A water lance on a multicopter sticks out almost a metre beyond its last support. This piece is that support. The lance's 38 mm round fitting passes through it, dipping 5° toward the front, and its axis lies 47.25 mm below the flat underside of a sheet metal channel. Two M5 screws come down through that channel, 40 mm to each side of the axis. The jet's thrust passes along the lance to the valve behind, so only weight acts here: at most 270 N downward in a 3 g landing. The place is wet, and forty a year are needed.

With only 270 N to hold, the shape follows from the three places that matter: the bore and the two screws. A 50 mm round body surrounds the fitting with nearly 6 mm of wall at its sides. Straight flanks run from it up to a foot 100 mm wide and 18 mm high at its ends, which takes the screws.

The bore is drilled at the lance's own 5°, so the foot lies flat against the channel and needs no wedge. At 38.3 mm it lets the fitting slide through and doesn't clamp it, so the jet's thrust stays with the valve.

It is 16 mm thick, enough metal round blind M5 threads 11 mm deep. I mill it from 6061 plate: one outline, one tilted bore and two tapped holes. Then it is tumbled and anodised against the wet.

CAD program (CadQuery, mm):

```python
"""Lance saddle. Hangs the lance's union from the hanger; the origin is on the lance's axis."""

import math
import cadquery as cq

HANGER_Z = 612
MANIFOLD_Z = 580
LANCE_DIP = 5
FITTING_OD = 38
SADDLE_AT = 175
SADDLE_D, SADDLE_FOOT, SADDLE_T, SADDLE_SCREW = 50, (100, 18), 16, 40  # its screws stand by the hanger's walls
PITCH = {5: 0.8}
BOTH = (1, -1)


def sin(degrees):
    return math.sin(math.radians(degrees))


def cos(degrees):
    return math.cos(math.radians(degrees))


def tan(degrees):
    return math.tan(math.radians(degrees))


def tapped(d, depth):
    """A blind tapped hole's cutter, down from the origin; it ends in the drill's point."""
    r, pilot = d / 2, round(d - PITCH[d], 1) / 2
    drill_depth = depth + 2.5 * PITCH[d]
    return (
        cq.Workplane("XZ")
        .polyline([
            (0, 0), (r, 0), (r, -depth), (pilot, -depth), (pilot, -drill_depth),
            (0, -drill_depth - pilot / tan(59)),
        ])
        .close()
        .revolve(360, (0, 0), (0, 1))
    )


LANCE_WAY = (0, cos(LANCE_DIP), -sin(LANCE_DIP))
SADDLE_TOP = HANGER_Z - (MANIFOLD_Z - SADDLE_AT * sin(LANCE_DIP))

r, heel = SADDLE_D / 2, (SADDLE_FOOT[0] / 2, SADDLE_TOP - SADDLE_FOOT[1])
touch = math.degrees(math.atan2(heel[1], heel[0]) - math.acos(r / math.hypot(*heel)))
side = [(r * cos(touch), r * sin(touch)), heel, (heel[0], SADDLE_TOP)]
saddle = (
    cq.Workplane("XZ")
    .polyline(side + [(-x, z) for x, z in side[::-1]])
    .threePointArc((0, -r), side[0])
    .close()
    .extrude(SADDLE_T / 2, both=True)
)

fitting = (
    cq.Workplane(cq.Plane(origin=(0, 0, 0), xDir=(1, 0, 0), normal=LANCE_WAY))
    .circle((FITTING_OD + 0.3) / 2)
    .extrude(SADDLE_T, both=True)
)
saddle = saddle.cut(fitting)
for s in BOTH:
    saddle = saddle.cut(tapped(5, 11).translate((s * SADDLE_SCREW, 0, SADDLE_TOP)))

result = saddle
```
